- We need 30,000 a year of the front cover for a rack-mounted cable channel. It hides the cords and comes off by hand, straight toward the aisle, at 70 N or less.
- Dimensions are from the channel's centre line and its rear face.
- The channel is 436 mm long. Rack screws at ±232.5 mm must stay reachable.
- Eight sprung fingers in the middle of each side hold the cover. Their outer faces lean outward at 25° through a point 39.5 mm from centre and 57.8 mm out, to a ridge at 40.5 mm, 61.0 mm out. They then slope in at 35° and end 35.8 mm from centre, 69.2 mm out.
- Those positions are with the cover on. Each side stands 1.2° further out when free, can spring inward 2.2 mm from there, and presses outward with roughly 20 N when the cover is on.
- The end fingers, centred at ±209.5 mm, have outer faces 38.8 mm from centre, are 1 mm thick, and have 9 mm wide notches open to the front from 60 mm out.
- Equipment above and below leaves 88.9 mm of height. Depth limit: 80 mm.
- Sideways shift 1 mm at most; fits either way round; non-combustible; indoors.

The fingers supply the spring, so the cover only has to be a stiff channel with an edge to hook behind their ridges. Each long edge of the 73 mm face falls in a 45° bevel, 9 mm along the slope, to a rounded nose, then turns back in as a 6 mm skirt. The rim's inner edge lands on the leaning finger faces, 0.96 mm nearer the centre than the ridge, and they pull the face down onto the finger ends at 69.2 mm. Over the noses it measures 85.8 mm, so it lifts out between its neighbours.

Nothing so far stops it sliding. Four 10 mm windows cross the noses, and the metal of each stays on the skirt as an 8 mm lance curled inward. It reaches 1.5 mm past the end finger's outer face, right through the sheet, with 0.5 mm of play each way in the notch.

DC01 steel, 0.8 mm, is enough with no cords to carry. A progressive die makes the windows, lances and bends in one pass, and a powder coat finishes it.

The part in CadQuery (millimetres):

```python
"""Cover."""

from math import cos, radians, sin, tan
import cadquery as cq

COVER_T = 0.8
BEND_R = 1  # inside
CORNER_R = 1  # corners at the ends of each rim
DEPTH = 70
DUCT_L = 436
SLOTS = 15
SLOT_W = 11
PITCH = (DUCT_L + SLOT_W) / (SLOTS + 1)
FINGER_W = PITCH - SLOT_W
END_X = (DUCT_L - FINGER_W) / 2  # middle of the end finger
COVER_L, FACE_H = 436, 73
BEVEL_L, BEVEL_LEAN = 9, 135
SKIRT_L, SKIRT_LEAN = 6, 210
WINDOW_L, WINDOW_R = 10, 0.4
WINDOW_UP, WINDOW_DOWN = 2.8, 3.4  # from the nose, along bevel and skirt
LANCE_W = 8  # the window's metal stays on the skirt, and is curled in
LANCE_AT, LANCE_L, LANCE_R = 2.3, 2.6, 0.5  # its root below the nose, its first leg, the bend between


def way(lean):
    return cq.Vector(sin(radians(lean)), cos(radians(lean)))


EAVE = cq.Vector(FACE_H / 2, DEPTH - COVER_T / 2)
NOSE = EAVE + way(BEVEL_LEAN) * BEVEL_L
RIM = NOSE + way(SKIRT_LEAN) * SKIRT_L
COVER = [cq.Vector(0, EAVE.y), EAVE, NOSE, RIM]
HEEL = NOSE + way(SKIRT_LEAN) * LANCE_AT
KINK = HEEL - way(BEVEL_LEAN) * LANCE_L  # the nose's bend runs on through the lance
LANCE = [RIM, HEEL, KINK, KINK - way(2 * BEVEL_LEAN - SKIRT_LEAN) * WINDOW_UP]
COVER_RADII, LANCE_RADII = [BEND_R] * 2, [LANCE_R, BEND_R]


def section(corners, radii, t):
    """The sheet's section through these corners, with these inside radii."""
    legs = [(b - a).normalized() for a, b in zip(corners, corners[1:])]

    def skin(offset):
        """The ends of the legs and bends, this far from the sheet's middle."""
        shifts = [cq.Vector(-leg.y, leg.x) * offset for leg in legs]
        points = [corners[0] + shifts[0]]
        for i, r in enumerate(radii):
            setback = (r + t / 2) * tan(legs[i].getAngle(legs[i + 1]) / 2)
            points.append(corners[i + 1] - legs[i] * setback + shifts[i])
            points.append(corners[i + 1] + legs[i + 1] * setback + shifts[i + 1])
        points.append(corners[-1] + shifts[-1])
        return [(p.x, p.y) for p in points]

    left, right = skin(t / 2), skin(-t / 2)
    sheet = cq.Workplane("YZ").moveTo(*right[0])
    for side in (left, right[::-1]):
        sheet = sheet.lineTo(*side[0]).lineTo(*side[1])
        for bend_end, leg_end in zip(side[2::2], side[3::2]):
            sheet = sheet.tangentArcPoint(bend_end, relative=False).lineTo(*leg_end)
    return sheet.close()


def leg_plane(corner, lean):
    """The middle plane of a leg, at one of its corners."""
    normal = way(lean - 90)
    return cq.Plane((0, corner.x, corner.y), (1, 0, 0), (0, normal.x, normal.y))


def end_corners(corner):
    """Selects the edges that cross the sheet's thickness at the ends of this leg."""
    near = COVER_T / 8
    return cq.selectors.BoxSelector(
        (-COVER_L, corner.x - near, corner.y - near),
        (COVER_L, corner.x + near, corner.y + near),
    )


# One half: face, bevel and skirt
cover = (
    section(COVER, COVER_RADII, COVER_T)
    .extrude(COVER_L / 2, both=True)
    .edges(end_corners(RIM))
    .fillet(CORNER_R)
)

# Windows, whose lances stand in the end fingers' notches and stop the cover sliding
for lean, reach in ((BEVEL_LEAN, WINDOW_UP), (SKIRT_LEAN, WINDOW_DOWN)):
    windows = (
        cq.Workplane(leg_plane(NOSE, lean))
        .pushPoints([(-END_X, 0), (END_X, 0)])
        .rect(WINDOW_L - 2 * WINDOW_R, 2 * reach - 2 * WINDOW_R)
        .offset2D(WINDOW_R)
        .extrude(COVER_T, both=True)
    )
    cover = cover.cut(windows)

lance = section(LANCE, LANCE_RADII, COVER_T).extrude(LANCE_W / 2, both=True)
for x in (-END_X, END_X):
    cover = cover.union(lance.translate((x, 0, 0)))

result = cover.mirror("XZ", union=True)
```
